- Two tension springs that snap a breaker's contacts open and shut hook on to this pin. It crosses the handle lever and moves with it.
- Datum: the middle of the lever.
- The lever's legs are 1.5 mm thick, with outer faces at ±14.6 mm and holes of 4.1 mm.
- The springs' hooks are of 1.7 mm wire and must stay at ±6.9 mm, as the springs pass close to other parts on both sides.
- Each spring has a rate of 18 N/mm and is stretched by up to 8.9 mm as the handle passes over centre: 18 × 8.9 = 160 N.
- The hooks swivel on the pin at each operation.
- The case walls are at ±15.5 mm.
- The pin sits in a closed case and is never serviced. Plan for 50,000 a year.

Two things are asked of this pin: to hold the hooks in place and not to bend.

- **Grooves:** two grooves, 1.9 mm wide, take the 1.7 mm hooks at ±6.9 mm. They are rolled in, which needs no cutting.
- **Strength:** each 160 N pull acts 6.95 mm from the centre of the nearer leg, so the moment is 1112 N mm. The pin is weakest in the grooves, at 3.2 mm diameter, where this gives about 346 MPa. Soft low-carbon steel would yield, so the pin is of hardened 16MnCr5. This also resists wear by the hooks.
- **Body:** 4 mm diameter fits the lever's holes and leaves shoulders 0.4 mm high beside each hook.
- **Ends:** one head is cold formed and the other staked on a soft tail. At 0.6 mm thick, they stay clear of the case walls.

Zinc plating protects the pin from rust. It also leaves hydrogen in the hardened steel, which can crack the pin under the springs' steady pull, and with a broken pin the springs can't snap the contacts open. The pins are therefore baked for several hours straight after plating, at just under their tempering temperature.

The part in CadQuery (millimetres):

```python
"""Anchor pin."""

import cadquery as cq

HEAD_T = 0.6
LEVER_W = 29.2
SPRING_X = 6.9
HOOK_D = 3.2
GROOVE_W = 1.9


def staked_pin(d, grip):
    return (
        cq.Workplane("XY", origin=(0, 0, -grip / 2 - HEAD_T))
        .circle(1.5 * d / 2)
        .extrude(HEAD_T)
        .faces(">Z")
        .workplane()
        .circle(d / 2)
        .extrude(grip)
        .faces(">Z")
        .workplane()
        .circle(1.4 * d / 2)
        .extrude(HEAD_T)
    )


def hook_grooves():
    groove = (
        cq.Workplane("XY")
        .circle(5 / 2)
        .circle(HOOK_D / 2)
        .extrude(GROOVE_W / 2, both=True)
    )
    return groove.translate((0, 0, -SPRING_X)).union(groove.translate((0, 0, SPRING_X)))


result = staked_pin(4, LEVER_W).cut(hook_grooves())
```
